- Job: clamp the outer rings of a thrust bearing pair into an aluminium block, so that a ball screw can push and pull 2,100 N without play.
- Datum: the bearings' outward face, 26 mm across. The outer ring's face starts at about 17 mm diameter; inside it lie a thin shield and the turning inner ring, which must not be touched.
- The block's bore has a thread 28 x 1 from 1.6 mm to its mouth at 11.5 mm. Before the thread it is 27 mm wide.
- A locknut 18 mm across and 8 mm long turns on the same face, inside this part.
- A pulley runs just outside the mouth.
- Indoors, lightly greased; 400 a year.

Everything here is round and the quantity is small, so it is turned from free-cutting steel bar and blackened.

The 19 mm bore clears the spinning locknut by 0.5 mm all round and keeps the ring's face on the bearing's outer ring. A 25.6 mm nose, 3 mm long, reaches past the unthreaded part of the bore. The ring is 10.5 mm long, so it ends 1 mm below the mouth and stays clear of the pulley.

About 6.3 mm of full thread engages. Tightened to 30 N m it clamps with 30 / (0.2 x 0.028) = 5.4 kN, two and a half times the thrust. Four holes, 2 mm wide and 3 mm deep on a 23 mm circle, take a pin spanner: each pin carries 30 / 0.0115 / 4 = 650 N, so all four must be used.

The part in CadQuery (millimetres):

```python
"""Bearing ring."""

import math
import cadquery as cq

RING_THREAD = 28

thread = RING_THREAD
bore, length, nose, nose_l, count = 19, 10.5, 25.6, 3, 4  # bore, length, diameter and length of the nose, spanner holes

ring = (
    cq.Workplane("XZ")
    .polyline([
        (bore / 2, 0),
        (nose / 2, 0),
        (nose / 2, nose_l),
        (thread / 2, nose_l + 1.2),
        (thread / 2, length),
        (bore / 2, length),
    ])
    .close()
    .revolve(360, (0, 0, 0), (0, 1, 0))
)

# spanner holes
d, depth = 2, 3
tip = depth + d / 2 * math.tan(math.radians(20))
pin = (
    cq.Workplane("XZ", origin=(0, 0, length))
    .polyline([(0, 0), (d / 2, 0), (d / 2, -depth), (0, -tip)])
    .close()
    .revolve(360, (0, 0, 0), (0, 1, 0))
)
pins = (
    cq.Workplane("XY")
    .polarArray((bore + thread - 1) / 4, 0, 360, count)
    .eachpoint(lambda loc: pin.val().moved(loc))
)

result = ring.cut(pins)
```
